Three pulleys hang in forked brackets under the top of a stacker's mast, each on a fixed pin. At 400 trucks that is 1,200 pins a year, all alike.

Measure from the bracket's middle, along the pin. The bracket's cheeks run from 19 to 30 mm on either side and have reamed 25 mm bores in line. Between them the pulley turns on two ball bearings of 25 mm bore, centred at ±9.5 mm.

The chain pulleys load their pins with 11 kN; the third carries only cables. On the outboard side a ram stands 37.5 mm from the middle, so the pin and whatever holds it must end by 36 mm. That is with the mast lowered; raised by 100 mm or more, the bracket has only the ram's 36 mm rod beside it, 52 mm from the middle. The cables' pulley has no ram beside it but a chain pulley's bracket, 40 mm from its middle, with the head of that bracket's pin at 37 mm. Inboard, keep within 35 mm: beside one chain pulley stands the cables' bracket, which can be unscrewed first. A fitter has to be able to take each pin out with its own bracket in place.

Half of the 11 kN acts at each bearing, 15 mm from the middle of its cheek: 82 N m, or 54 MPa in a 25 mm pin. C45 bar, turned and zinc plated, carries that without heat treatment.

The shank is 24.98 mm, to slide through the reamed bores and the bearings. A head 30 mm across and 3 mm thick stops it against the inboard cheek.

The ram leaves little length outboard, which rules out a nut. A DIN 471 groove takes a circlip instead: 23.9 mm in diameter, 1.3 mm wide, starting 0.2 mm outside the cheek. The pin then ends at 34.2 mm, inside the 36 allowed, with a chamfer to lead it in. With the circlip off, it comes out toward the inboard side, at one chain pulley after the cables' bracket is unscrewed.

With the mast lowered, a chain pulley's circlip is 6 mm from the ram, too close for pliers. Raise the mast by at least 100 mm, which leaves 20 mm to the rod. Then prop both mast and carriage and slacken the chain before the circlip comes off, since these pins hold up the forks.

The cables' pin goes in without a circlip: one there would have less than 9 mm to the chain pulley's bracket, and pliers don't get in, so the pin couldn't be taken out with its own bracket in place. A set screw ISO 4026 M5 x 16 holds it instead, in a second groove, 22 mm in diameter and 6 mm wide, in the middle of the inboard cheek. The bracket's designer is asked for the screw's hole in the cables' bracket: M5, level with the pin and 24.5 mm inboard of the bracket's middle, tapped through to the bore from the face toward the forks. The screw goes in with thread locker. A key reaches it from the fork side, past the pulley's flank; three turns back free the pin, which comes out inboard.

All the pins have this second groove, so that they stay alike. At a chain pulley it leaves 5 of the inboard cheek's 11 mm to carry 5.5 kN: 44 MPa on the bore, and 19 MPa of bending in the groove, less than the shank's 54.

The model, in build123d:

```python
"""Pulley pin."""

from functools import cache
from build123d import *

PULLEY_PIN = 25
CLEVIS = 60
Z = Vector(0, 0, 1)
CUT = Mode.SUBTRACT


def outline(points, plane=Plane.XY):
    """A closed sketch through the points; a third number rounds that corner."""
    area = sum(a[0] * b[1] - b[0] * a[1] for a, b in zip(points, [*points[1:], points[0]]))
    with BuildSketch(plane) as sketch:
        Polygon(*[p[:2] for p in (points if area > 0 else points[::-1])], align=None)
        for u, v, radius in (p for p in points if len(p) > 2 and p[2]):
            fillet(sketch.vertices().sort_by_distance((u, v, 0))[0], radius)
    return sketch.sketch


def turned(profile, at=(0, 0, 0), along=Z, mode=Mode.ADD):
    """A body of revolution from its (radius, height) profile."""
    frame = Plane(at, z_dir=along)
    revolve(outline(profile, Plane(at, x_dir=frame.x_dir, z_dir=-frame.y_dir)), Axis(at, along), mode=mode)


def sleeve(bore, outside, z0, z1, edge=0, mouth=0):
    """The profile of a ring, with its outer edges and the mouths of its bore chamfered."""
    wall = lambda r, c: [(r + c, z0), (r, z0 + abs(c)), (r, z1 - abs(c)), (r + c, z1)] if c else [(r, z0), (r, z1)]
    return wall(outside / 2, -edge) + wall(bore / 2, mouth)[::-1]


CLIP_GROOVE, CLIP_T, CLIP_Z = 23.9, 1.2, CLEVIS / 2 + 0.2  # DIN 471 groove for 25
PULLEY_LOCK = (22, -27.5, -21.5)  # groove in the inboard cheek, for the M5 set screw that holds the cables' pin
PULLEY_PIN_PROFILE = [(0, -CLEVIS / 2 - 3), (15, -CLEVIS / 2 - 3), (15, -CLEVIS / 2), (PULLEY_PIN / 2 - 0.01, -CLEVIS / 2), (PULLEY_PIN / 2 - 0.01, CLIP_Z + 3), (PULLEY_PIN / 2 - 1, CLIP_Z + 4), (0, CLIP_Z + 4)]


@cache
def make_pulley_pin():
    with BuildPart() as part:
        turned(PULLEY_PIN_PROFILE)
        turned(sleeve(CLIP_GROOVE, PULLEY_PIN + 1, CLIP_Z, CLIP_Z + CLIP_T + 0.1), mode=CUT)
        turned(sleeve(PULLEY_LOCK[0], PULLEY_PIN + 1, *PULLEY_LOCK[1:]), mode=CUT)
    return part.part


result = make_pulley_pin()
```
